We need the front cross plate of an aircraft's frame. It joins two side plates whose inner faces are 160 mm apart, and it stops the battery when a wire catches the aircraft.

Datum: centreline, y to port, z up from the boom's axis.

- Side plates: 3 mm thick, slotted for a 3 mm plate from z −25 to 15.
- Battery: its flat front, 145 mm wide, reaches from z −62 to 74 and leans by its mould's draft: it stands 0.4 mm behind this plate at the top and 1.7 mm at the bottom. It pushes forward with about 590 N at capture.
- Battery key: a rib 2.6 mm thick at y 30, 6 mm proud, from z 30 upward. The battery is lowered in from above.
- Launch keel: 7.9 mm wide on the centreline, top at z −65. It presses up with about 385 N at launch.
- The pod's outer skin is only about 155 mm across at z −65.

200 a year.

The side plates' slots fix a 3 mm plate, so this is routed from 3 mm phenolic laminate. One tab on each side enters its slot, with a 2.8 mm relief at each root so that the shoulders seat.

The bottom edge lies at z −65 and rests on the keel: 385 / (7.9 × 3) = 16 MPa. A 16 mm post between the two windows stands right over that spot. The lower corners are cut back to 55 mm from the centre, because square ones at 80 mm would break through the pod's skin.

The battery's key passes a slot 8 mm wide, open at the top and ending at z 26. That leaves 2.7 mm beside the rib and 4 mm under it. The port window stops at z 14, so 12 mm of plate remains below the slot. Both windows have 12 mm corners and save weight.

CAD program (CadQuery, mm):

```python
"""Nose bulkhead. Lies flat: its x and y are the aircraft's y and z, and its thickness runs forward from the rear face at z = 0."""

import cadquery as cq

PLATE, FRAME_Y = 3, 80  # thickness; inner face of the side plates
OUTER_Y = FRAME_Y + PLATE
RELIEF_D = 2.8
GUIDE_Z = (30, -10)
KEY_Y = 30
KEY_SLOT = 8

span = (-25, 15)  # tabs into both side plates
half = [(55, -65), (FRAME_Y, -42), (FRAME_Y, 40), (55, 62)]
windows = [(-55, -8, -38, 36, 12), (8, 55, -38, 14, 12), (KEY_Y - KEY_SLOT / 2, KEY_Y + KEY_SLOT / 2, GUIDE_Z[0] - 4, 80, 3)]

relief_x = FRAME_Y - RELIEF_D / 2
part = (
    cq.Workplane("XY")
    .moveTo(0, half[0][1])
    .lineTo(*half[0])
    .lineTo(*half[1])
    .lineTo(FRAME_Y, span[0] - RELIEF_D)
    .threePointArc((relief_x, span[0] - RELIEF_D / 2), (FRAME_Y, span[0]))
    .lineTo(OUTER_Y, span[0])
    .lineTo(OUTER_Y, span[1])
    .lineTo(FRAME_Y, span[1])
    .threePointArc((relief_x, span[1] + RELIEF_D / 2), (FRAME_Y, span[1] + RELIEF_D))
    .lineTo(*half[2])
    .lineTo(*half[3])
    .lineTo(0, half[3][1])
    .mirrorY()
    .extrude(PLATE)
)

for u0, u1, v0, v1, r in windows:
    window = (
        cq.Workplane("XY")
        .box(u1 - u0, v1 - v0, PLATE, centered=False)
        .edges("|Z")
        .fillet(r)
        .translate((u0, v0, 0))
    )
    part = part.cut(window)

result = part
```
